The mains cord of a rack power supply runs along the rear panel into a box-shaped cover over the terminals. This part anchors the cord and closes the cover's open side. It must go on holding the cord when the cover is off.

1. The cover's open side is 80 mm high and reaches 50 mm out from the panel. Close it to within 1.5 mm at each edge.
2. The panel has two M4 threads, 56 mm apart and centred on that height, 17 mm inside the open side.
3. Cord gland M25: its hexagon and cap stand 29 mm outside; its lock nut inside is 32 mm across flats.
4. A tug of 150 N in any direction at the gland's outer end.
5. It must be earthed through the panel.
6. 300 a year, used indoors.

One fold does both jobs: a foot on the panel and an upright that fills the opening. The upright is 78 mm wide and stands 49 mm off the panel, so it leaves 1 mm at each edge.

The foot is 26 mm long and points into the cover, where its two 4.5 mm screw holes are out of reach. The gland's hole is 25.5 mm across, 24 mm above the panel. The lock nut's corners reach 18.5 mm from that centre, down to 5.5 mm, just above the 5 mm where the bend ends.

The worst tug is away from the panel and back over the cover, with an arm of √(46² + 24²) = 52 mm to the screws. There the foot is 78 − 9 = 69 mm wide, and in 2.5 mm sheet the stress is 150 × 52 / (69 × 2.5² / 6) = 109 MPa, just over half the yield of 5052-H32. It is laser-cut, folded, tumbled to take the burrs off, and passivated so that it conducts to the panel.

The part in FreeCAD (millimetres):

```python
"""Gland bracket."""

import math

import FreeCAD as App
import Part
from FreeCAD import Vector

WALL_T = 2.5
SHEET_T = 2
CLEAR = {3: 3.4, 4: 4.5, 5: 5.5, 6: 6.6}
HOOD_DEPTH = 52
BRACKET_W, BRACKET_FOOT, BRACKET_HOLES, GLAND_D, GLAND_OFF = 78, 26, [(-17, -28), (-17, 28)], 25, 24


def bent(t, length, foot, height):
    """A sheet along y, folded up from its foot at x = 0 with an inside radius of t."""
    y = -length / 2
    r_in, r_out = t, 2 * t
    c = math.sqrt(0.5)

    def point(x, z):
        return Vector(x, y, z)

    def bend(start, r, end):
        middle = point(-r_out + r * c, r_out - r * c)
        return Part.Arc(start, middle, end).toShape()

    p1 = point(-foot, 0)
    p2 = point(-r_out, 0)
    p3 = point(0, r_out)
    p4 = point(0, height)
    p5 = point(-t, height)
    p6 = point(-t, r_out)
    p7 = point(-r_out, t)
    p8 = point(-foot, t)
    profile = Part.Wire([
        Part.makeLine(p1, p2),
        bend(p2, r_out, p3),
        Part.makeLine(p3, p4),
        Part.makeLine(p4, p5),
        Part.makeLine(p5, p6),
        bend(p6, r_in, p7),
        Part.makeLine(p7, p8),
        Part.makeLine(p8, p1),
    ])
    return Part.Face(profile).extrude(Vector(0, length, 0))


bracket = bent(WALL_T, BRACKET_W, BRACKET_FOOT, HOOD_DEPTH - SHEET_T - 1)
holes = [Part.makeCylinder(CLEAR[4] / 2, WALL_T + 2, Vector(x, y, -1)) for x, y in BRACKET_HOLES]
holes.append(Part.makeCylinder((GLAND_D + 0.5) / 2, WALL_T + 2, Vector(-WALL_T - 1, 0, GLAND_OFF), Vector(1, 0, 0)))
bracket = bracket.cut(holes)

result = bracket
Part.show(result)
```
